A shop press lifts its jack back up with two long extension springs. Each hangs from a small bracket hidden in the header; this is that bracket.

Heights count down from the header's top face.

- It spans two vertical steel plates, 75.8 mm apart and 108 mm high, whose tops are flush with the header's. It is fixed to them for good before the header is painted.
- The spring's end loop is 4.5 mm wire, 29 mm inside. The wire's centre must hang 12.25 mm down, midway between the plates.
- Nothing may stand above the header's top.
- Pull: 208 N at rest, rising to about 610 N at the end of travel, straight down, some 20 times a day.
- The spring must be hooked in after painting and must not wander sideways.

Quantity: 4,000 a year.

With 610 N at most, this is a flat laser-cut part in 6.35 mm S235, welded at both ends. No bending or machining is needed.

An 11 mm high bar fills the 75.8 mm gap, its upper edge flush with the header. A round eye, 20 mm across, hangs below its middle and brings the total height to 21 mm. Beside the eye the bar sees 305 N x 27.9 mm = 8.5 N·m on 128 mm³, or 66 MPa, well under the yield of 235.

The 7 mm hole gives the 4.5 mm wire room to curve through the plate, and still leaves play after coating. It keeps the hook on the centreline. The wire rests on the hole's lower edge, 14.5 mm below the top, which puts its centre at 12.25 mm. The 6.5 mm of steel under the hole passes easily inside the 29 mm loop.

The model, in OpenSCAD:

```openscad
// Spring hanger. Y counts up from the eye's lowest point; the header's top face is at Y = 21.

$fn = 96;

PLATE = 6.35;
POST_DEPTH = 100;
HEADER_PLAY = 1.2;  // welded and coated, it slips over the uprights
DOUBLER_T = 12.7;
HEADER_GAP = POST_DEPTH + HEADER_PLAY - 2 * DOUBLER_T;
HANGER_H = 21;
HANGER_BAR = 11;
HANGER_EYE = 20;
HANGER_HOLE = 7;

module bar() {
    translate([0, HANGER_H - HANGER_BAR / 2])
        square([HEADER_GAP, HANGER_BAR], center = true);
}

module hanger() {
    linear_extrude(PLATE)
        difference() {
            union() {
                translate([0, HANGER_EYE / 2])
                    circle(d = HANGER_EYE);
                bar();
            }
            translate([0, HANGER_EYE / 2])
                circle(d = HANGER_HOLE);
        }
}

hanger();
```
